Fitters lift this cap out of a valve's handwheel to reach the adjuster below, then push it back, with no tool but a fingernail. It closes a moulded recess, 24.0 mm across at the wheel's top face (the datum) and 0.01 mm narrower in radius for each millimetre of depth, with a screw head 8 mm down; a cover plate, 1.5 mm thick, surrounds it with a 28 mm hole that is open over a wide sector on one side. It must stay in when the wheel is knocked or turned over, at up to about 80 °C, and stand no more than 6 mm proud; 3,000 a year are needed.

A hard cap would need snap hooks, and those need undercuts in the tool. A soft one can hold by its own squeeze, so this is a bung moulded in TPE, in a plain two-plate tool parted under the brim.

The skirt is 24.5 mm across where it meets the brim, 0.25 mm a side more than the recess, and narrows slightly with depth, as the recess does. It is 7 mm long, which stays 1 mm above the screw head, and its end is tapered to start it in the hole. The cap is hollow from below, so the thin skirt can give.

The brim is 27 mm across, inside the cover's 28 mm hole, and 4.5 mm high. Two notches under it, opposite each other, are 9 mm wide and 2.5 mm high. One is turned to the cover's open sector, where a nail can use its full height.

The part in FreeCAD (millimetres):

```python
"""Centre cap. A soft bung, drawn free, that grips in the wheel's recess; a nail lifts it by a notch in its brim."""

import FreeCAD as App
import Part
from FreeCAD import Vector

RECESS_BORE = 24
CAP_D = 27
CAP_H = 4.5
CAP_SKIRT, CAP_GRIP, NAIL_W, NAIL_H = 7, 0.25, 9, 2.5


def nail_notches():
    y = RECESS_BORE / 2 + CAP_GRIP + 0.1 + 5 / 2
    return [
        Part.makeBox(NAIL_W, 5, NAIL_H, Vector(-NAIL_W / 2, yc - 5 / 2, 0))
        for yc in (y, -y)
    ]


def circles_at(shape, z):
    return [e for e in shape.Edges
            if isinstance(e.Curve, Part.Circle) and abs(e.Curve.Center.z - z) < 1e-5]


r, skirt = CAP_D / 2, RECESS_BORE / 2 + CAP_GRIP
points = [(0, CAP_H), (r - 0.1, CAP_H), (r, 0), (skirt, 0), (skirt - 0.06, 1.5 - CAP_SKIRT), (skirt - 0.6, -CAP_SKIRT),
          (skirt - 1.5, -CAP_SKIRT), (skirt - 1.7, CAP_H - 2), (0, CAP_H - 2)]
profile = Part.makePolygon([Vector(x, 0, z) for x, z in points + points[:1]])
cap = Part.Face(profile).revolve(Vector(0, 0, 0), Vector(0, 0, 1), 360)
# inner corner, where the skirt meets the underside
cap = cap.makeFillet(0.8, circles_at(cap, CAP_H - 2))
# outer rim of the top
cap = cap.makeFillet(1.5, circles_at(cap, CAP_H))
for notch in nail_notches():
    cap = cap.cut(notch)

result = cap
Part.show(result)
```
